- Fixed axle for the front wheel of a rubber track; the wheel turns, the axle doesn't.
- It carries two ball bearings 6204 (bore 20, width 14), whose inner faces stand 6 mm each side of the middle.
- It stands between the legs of a tensioning yoke, 68 mm apart inside. Loose spacers fill the room between bearings and legs.
- An M10 screw enters from each side through 16 mm of beam, shim and yoke.
- Load: the track motor at its 290 Nm peak pulls each strand of belt with 2.8 kN, so 5.6 kN on the wheel.
- Mud and water; the wheel is taken off for new bearings.
- Yearly number: 300.

The screws clamp the axle between the yoke's legs, so it is 68 mm long and tapped M10, 24 mm deep, at each end. A collar 25 mm across and 12 wide in the middle sets the bearings' places without snap rings or grooves.

The seats are 20.012 mm, a light press for the inner rings, which must not creep on a standing axle. They run right out to the ends, with a 1 mm chamfer to start the bearings.

Each bearing's 2.8 kN acts 21 mm in from the yoke, which gives 59 Nm. On a 20 mm section with a 10 mm thread in it that is 80 MPa, well within C45 as supplied. Turning makes all the diameters on one axis, and zinc keeps rust off so that the bearings can be drawn later. The seats' 20.012 mm holds over the zinc: a coat of 8 µm adds 0.016 mm to a diameter, so they are turned to 19.996 mm before it.

CAD program (CadQuery, mm):

```python
"""Idler axle."""

import cadquery as cq

WHEEL_HUB = 40
BEARING_BORE = 20
BEARING_W = 14
BEARING_PRESS = 0.012
COLLAR_D = 25
BEAM_W = 100
BEAM_T = 5
YOKE_T = 10
AXLE_THREAD = 24
AXLE_SHIM = 1
YOKE_W = BEAM_W - 2 * (BEAM_T + AXLE_SHIM)


def axle(length):
    half, collar, r = length / 2, WHEEL_HUB / 2 - BEARING_W, (BEARING_BORE + BEARING_PRESS) / 2
    return (
        cq.Workplane("XY")
        .circle(r)
        .extrude(half, both=True)
        .faces("<Z or >Z")
        .edges()
        .chamfer(1)
        .union(cq.Workplane("XY").circle(COLLAR_D / 2).extrude(collar, both=True))
        .faces(">Z")
        .workplane(origin=(0, 0, 0))
        .hole(10, AXLE_THREAD)
        .faces("<Z")
        .workplane(origin=(0, 0, 0))
        .hole(10, AXLE_THREAD)
    )


result = axle(YOKE_W - 2 * YOKE_T)
```
